Crews strap a 0.7 kg battery beneath this plate and slide it forward under a drone's belly, where two sprung catches lock it. Datum: midway between the catches, on the plate's top face; x right, y forward.

- Rails hold both edges in grooves 2.2 mm high, with side walls at x = ±24. The lips below are 2.8 mm thick, with edges at x = ±21. From y = 30.45 the walls close inwards at 30°.
- The catches are cones at x = ±12. Latched, they measure 8.5 mm at the top face and reach 2.5 mm below it. Before entry they hang up to 3 mm below that face, and the plate itself must lift them.
- Two 20 mm straps go over the plate and round the battery. The belly is 0.2 mm above the plate.
- A 3 mm rubber pad, notched for the straps, is glued under the plate. It holds the battery and its straps clear of the lips.
- Load: 27.5 N in any direction along or down.
- Outdoor use; 200 a year.

The grooves and lips set the section: 2 mm wings above a 3 mm keel, so 5 mm phenolic sheet, routed from both faces. The wings have 0.2 mm of play on each side and the keel 0.4 mm, so the wings do the guiding.

The plate is 86 mm long and 47.6 mm wide. Its nose tapers at 30° to match the closed grooves. A 45° ramp, 3.5 mm deep, runs under the catches, which hang 3 mm at most, and lifts them. They then drop into two 8.5 mm holes.

The straps lie in channels 2 mm deep and 21 mm wide at the floor, since there is no room above the plate, and go down through 3 mm slots. The catches cross the front channel on the way in, so its walls slope at 45° and let them ride out. The slots' upper edges are bevelled where the straps bend.

The model, in CadQuery:

```python
"""Battery plate. One to each pack. Its keel hangs between the lips of the rails.
z runs up from the underside, so the brief's datum, on the top face, is at z = 5."""

import math
import cadquery as cq

EDGE = 0.4  # chamfer on both faces
PACK_T = 5
SLIDE_PLAY = 0.2
RAIL_X = 27
RAIL_IN = 6
REBATE_W, WING_T = 3, 2  # the battery plate's wings run between the lips and the belly
PACK_L, PACK_CORNER, NOSE_FROM, NOSE_TAPER, NOSE_BLEND, NOSE_RAMP = 86, 3, 30, 30, 6, 3.5
CHANNEL_Y, CHANNEL_W, CHANNEL_L, CHANNEL_DEPTH, CHANNEL_SLOT = 22.5, 35, 21, 2, 3
WING_HALF = RAIL_X - RAIL_IN + REBATE_W - SLIDE_PLAY
KEEL_HALF = RAIL_X - RAIL_IN - 2 * SLIDE_PLAY
NOSE_HALF = WING_HALF - (PACK_L / 2 - NOSE_FROM) * math.tan(math.radians(NOSE_TAPER))
CATCH_X = 12
CATCH_SEAT = 8.5
BASE = (True, True, False)
SIDES = (1, -1)  # right, left
CORNERS = ((1, 1), (-1, 1), (-1, -1), (1, -1))  # front right, front left, rear left, rear right


def four(x, y):
    return [(sx * x, sy * y) for sx, sy in CORNERS]


def both_x(half):
    """The corners of one half, and their mirror image across the y axis."""
    return half + [(-x, y) for x, y in reversed(half) if x]


CHANNELS = [(0, s * CHANNEL_Y) for s in SIDES]
PACK_HOLES = [(s * CATCH_X, 0) for s in SIDES]


def channel_floors():
    return (
        cq.Sketch()
        .push(CHANNELS)
        .rect(CHANNEL_W, CHANNEL_L)
        .reset()
        .vertices()
        .fillet(CHANNEL_SLOT / 2)
    )


def strap_slots(z):
    return (
        cq.Workplane("XY", origin=(0, 0, z))
        .pushPoints(four((CHANNEL_W - CHANNEL_SLOT) / 2, CHANNEL_Y))
        .slot2D(CHANNEL_L, CHANNEL_SLOT, 90)
    )


plate = (
    cq.Workplane("XY")
    .polyline(both_x([(WING_HALF, -PACK_L / 2), (WING_HALF, NOSE_FROM), (NOSE_HALF, PACK_L / 2)]))
    .close()
    .extrude(PACK_T)
    .edges("|Z").edges(">>Y[1]").fillet(NOSE_BLEND)
    .edges("|Z").edges("<Y or >Y").fillet(PACK_CORNER)
    .cut(strap_slots(0).extrude(PACK_T))
    .faces("<Z or >Z").edges().chamfer(EDGE)
)

rebates = (
    cq.Workplane("XY")
    .pushPoints([(s * (KEEL_HALF + REBATE_W), 0) for s in SIDES])
    .box(2 * REBATE_W, PACK_L, PACK_T - WING_T, centered=BASE)
)
nose_ramp = (
    cq.Workplane("YZ")
    .center(PACK_L / 2, PACK_T)
    .polygon(4, 2 * NOSE_RAMP)
    .extrude(WING_HALF, both=True)
)
channels = (
    cq.Workplane("XY", origin=(0, 0, PACK_T - CHANNEL_DEPTH))
    .placeSketch(channel_floors())
    .extrude(CHANNEL_DEPTH, taper=-45)
)
# breaks the edges that the straps bend over
strap_edges = strap_slots(PACK_T - CHANNEL_DEPTH - EDGE).extrude(CHANNEL_DEPTH + EDGE, taper=-45)

result = (
    plate.cut(rebates)
    .cut(nose_ramp)
    .cut(channels)
    .cut(strap_edges)
    .copyWorkplane(cq.Workplane("XY", origin=(0, 0, PACK_T)))
    .pushPoints(PACK_HOLES)
    .hole(CATCH_SEAT)
)
```
